An oil gauge screws into the 5 mm steel cover of a sealed transformer and needs a tight, fixed mount there, above a 31 mm hole. With the cover's top as datum, the gauge's 44 mm shoulder must come to rest at 22 mm, because that height sets the oil level at which its float sinks; below the shoulder it has an M30 × 2 stud 16 mm long, relieved to 27 mm at the top, with an O-ring of 26.6 × 2.9 mm, and a 26 mm float that must pass through when the gauge is taken out. Gas at up to 27 kPa and oil vapour act inside and weather outside, and 1,500 are needed a year.

The cover is too thin for this thread, so a steel boss is turned from bar and welded round the hole. S235 welds readily to the cover.

The thread runs right through. Its crests leave 27.8 mm, so the 26 mm float comes out with the gauge. At 44 mm outside, the boss has 7 mm of wall and a foot 6.5 mm wide round the hole in the cover.

The gauge tightens metal on metal on the top face, 22 mm up, which fixes the float's height. The O-ring lies in a cone at the thread's mouth, 32.4 mm wide and 3.1 mm deep with sides at 15°. Between cone and stud the room narrows from 2.7 to 1.9 mm, so the 2.9 mm cord is squeezed by the shape and not by the fitter.

The stud ends 6 mm above the foot, away from where the weld may pull the thread. The threaded port is masked when the cover is coated.

The model, in OpenSCAD:

```openscad
// Gauge socket.

$fn = 96;

MOUTH = 0.5;
PORT_FLARE = 1.2;
PORT_CONE_H = 3.1;
PORT_ANGLE = 15;
SOCKET_D = 44;
SOCKET_H = 22;
GAUGE_M = 30;

// What a face at this angle to the axis gains in radius over this height.
function lean(height, angle) = height * tan(angle);

PORT_STEP = PORT_FLARE - lean(PORT_CONE_H, PORT_ANGLE);
PORT_DEPTH = PORT_CONE_H + PORT_STEP;
outer_d = SOCKET_D;
m = GAUGE_M;
height = SOCKET_H;

r = outer_d / 2;
bore = m / 2;

// The half section (r, z) of a round piece.
module half_section() {
    polygon([
        [bore, 0],
        [r, 0],
        [r, height - MOUTH],
        [r - MOUTH, height],
        [bore + PORT_FLARE, height],
        [bore + PORT_STEP, height - PORT_CONE_H],
        [bore, height - PORT_DEPTH]
    ]);
}

rotate_extrude() half_section();
```
